- Grip of a centrifuge rotor's cover, and housing for its release button. It must never come off. Datum: cover's axis, z from the cover's floor, button toward +x; mm.
- Cover: clear polycarbonate, floor flat to about radius 17 with a wall rising from radius 18. Four pegs, 2 across and 1.2 high, stand at radius 11.75, at 45 degrees to x.
- Stud on the axis: 5 across, up to z 11.5.
- Button: slides along x, 9 wide, its rear 8.5 high and ending at x −5.5; its head, 7.5 high, stands out at +x. Ears 12 across, x 8.8 to 11.2, must keep it inside. It must stop after 1.5 of inward travel.
- Spring behind it: 4 across, free length 10, axis z 2.1, fitted at 6.8.
- Lid above: keep below z 14.
- Finger forces up to 5 N; 14,500 rpm; ethanol wipes.
- 3,000 a year.

Polycarbonate matches the cover, so the two can be welded ultrasonically for good. The knob is an injection-moulded cup, 29.5 mm across and 10.5 mm high, with walls of 1.8 mm and 24 shallow flutes for grip. Its 25.9 mm cavity drops over the four pegs with 0.2 mm to spare and so centres itself. A flat rim would spread the welder's energy over a width of 1.4 mm or more and melt only in patches, so the knob couldn't be trusted to stay on. The rim therefore has a ridge 0.5 mm high with a 60 degree point, at radius 13.65, which melts into a film of about 0.1 mm. It runs all round except at the button's window, and ends about 0.5 mm short of that on either side to keep the melt away from the button.

Ribs hanging from the roof do the guiding. One pair stands 9.3 mm apart for the button. A second pair, 4.3 mm apart, keeps the spring straight, and its ends stop the button after about 1.5 mm. A flat at x −12.3 seats the spring.

The button's window is open at the bottom and its sides lean 4 degrees, so core and cavity shut on each other and the mould needs no slide. The roof has a 5.6 mm hole for the stud.

The part in FreeCAD (millimetres):

```python
"""Cover knob. Here z counts from the bench under the centrifuge; the cover's floor lies at KNOB_Z."""

import math

import FreeCAD as App
import Part
from FreeCAD import Vector

DRAFT = 1
SHUT_OFF = 4
STUD_D = 5
KNOB_Z, KNOB_D, KNOB_H, KNOB_T, FLUTES = 119, 29.5, 10.5, 1.8, 24
BUTTON_W = 9
BUTTON_BACK = -5.5
BUTTON_TRAVEL = 1.5
KNOB_ROOM, BUTTON_H, SPRING_SEAT = (KNOB_D / 2 - KNOB_T, KNOB_H - KNOB_T), 7.5, -12.3
RIDGE_R, RIDGE_H, RIDGE_POINT, RIDGE_END = 13.65, 0.5, 60, 25  # the last two in degrees; the ends are measured from the middle of the window
CEILING = KNOB_Z + KNOB_ROOM[1]
ORIGIN, Y_AXIS, Z_AXIS = Vector(0, 0, 0), Vector(0, 1, 0), Vector(0, 0, 1)


def drafted_cylinder(radius, height):
    top_radius = radius - height * math.tan(math.radians(DRAFT))
    return Part.makeCone(radius, top_radius, height, Vector(0, 0, KNOB_Z))


def guide(x_min, x_max, y):
    height = KNOB_ROOM[1] - 0.3
    inset = height * math.tan(math.radians(0.7))
    sections = []
    for z, d in ((CEILING, 0), (CEILING - height, inset)):
        x1, x2 = x_min + d, x_max - d
        y1, y2 = y - 1.3 / 2 + d, y + 1.3 / 2 - d
        sections.append(Part.makePolygon([
            Vector(x1, y1, z), Vector(x2, y1, z), Vector(x2, y2, z), Vector(x1, y2, z), Vector(x1, y1, z),
        ]))
    return Part.makeLoft(sections, True, True)


def knob_window():
    bottom = (BUTTON_W + 1.4) / 2
    height = BUTTON_H + 0.3
    top = bottom - height * math.tan(math.radians(SHUT_OFF))  # the mould shuts on these leaning sides
    profile = Part.makePolygon([
        Vector(10, -bottom, KNOB_Z),
        Vector(10, bottom, KNOB_Z),
        Vector(10, top, KNOB_Z + height),
        Vector(10, -top, KNOB_Z + height),
        Vector(10, -bottom, KNOB_Z),
    ])
    return Part.Face(profile).extrude(Vector(6, 0, 0))


def weld_ridge():
    """Drawn as moulded, below the cover's floor; it melts in welding."""
    half = RIDGE_H * math.tan(math.radians(RIDGE_POINT / 2))
    profile = Part.makePolygon([
        Vector(RIDGE_R - half, 0, KNOB_Z),
        Vector(RIDGE_R, 0, KNOB_Z - RIDGE_H),
        Vector(RIDGE_R + half, 0, KNOB_Z),
        Vector(RIDGE_R - half, 0, KNOB_Z),
    ])
    ridge = Part.Face(profile).revolve(ORIGIN, Z_AXIS, 360 - 2 * RIDGE_END)
    return ridge.rotated(ORIGIN, Z_AXIS, RIDGE_END)


# the seam of the outside falls in a flute
knob = drafted_cylinder(KNOB_D / 2, KNOB_H).rotated(ORIGIN, Z_AXIS, 180 / FLUTES)
flute = Part.makeCone(1.3, 1.65, KNOB_H, Vector(KNOB_D / 2 + 0.9, 0, KNOB_Z))
knob = knob.cut([flute.rotated(ORIGIN, Z_AXIS, (i + 0.5) * 360 / FLUTES) for i in range(FLUTES)])

room = drafted_cylinder(*KNOB_ROOM)
room = room.makeFillet(KNOB_T / 2, [e for e in room.Edges if e.CenterOfMass.z > CEILING - 0.1])
room = room.rotated(ORIGIN, Z_AXIS, 166.5)  # its seam falls in a guide of the spring
seat = Part.makeBox(2, KNOB_D, 2 * KNOB_H, Vector(SPRING_SEAT - 2, -KNOB_D / 2, KNOB_Z - KNOB_H))
room = room.cut(seat.rotated(Vector(SPRING_SEAT, 0, KNOB_Z), Y_AXIS, DRAFT))  # the spring's seat
knob = knob.cut(room)

# guides of button and spring; those of the spring also stop the button
guides = []
for side in (-1, 1):
    guides.append(guide(-1.5 - 13 / 2, -1.5 + 13 / 2, side * (BUTTON_W + 1.6) / 2))
    stop = BUTTON_BACK - BUTTON_TRAVEL + 0.05
    guides.append(guide(stop - 6.2, stop, side * 5.6 / 2))
knob = knob.fuse(guides).removeSplitter()
guide_roots = [
    e for e in knob.Edges
    if abs(e.CenterOfMass.z - CEILING) < 0.1
    and isinstance(e.Curve, Part.Line)
    and abs(e.Vertexes[0].Y - e.Vertexes[-1].Y) < 0.001
]
knob = knob.makeFillet(0.4, guide_roots)

knob = knob.cut(knob_window())
knob = knob.cut(Part.makeCylinder(STUD_D / 2 + 0.3, KNOB_H, Vector(0, 0, KNOB_Z)))
knob = knob.fuse(weld_ridge())

result = knob
Part.show(result)
```
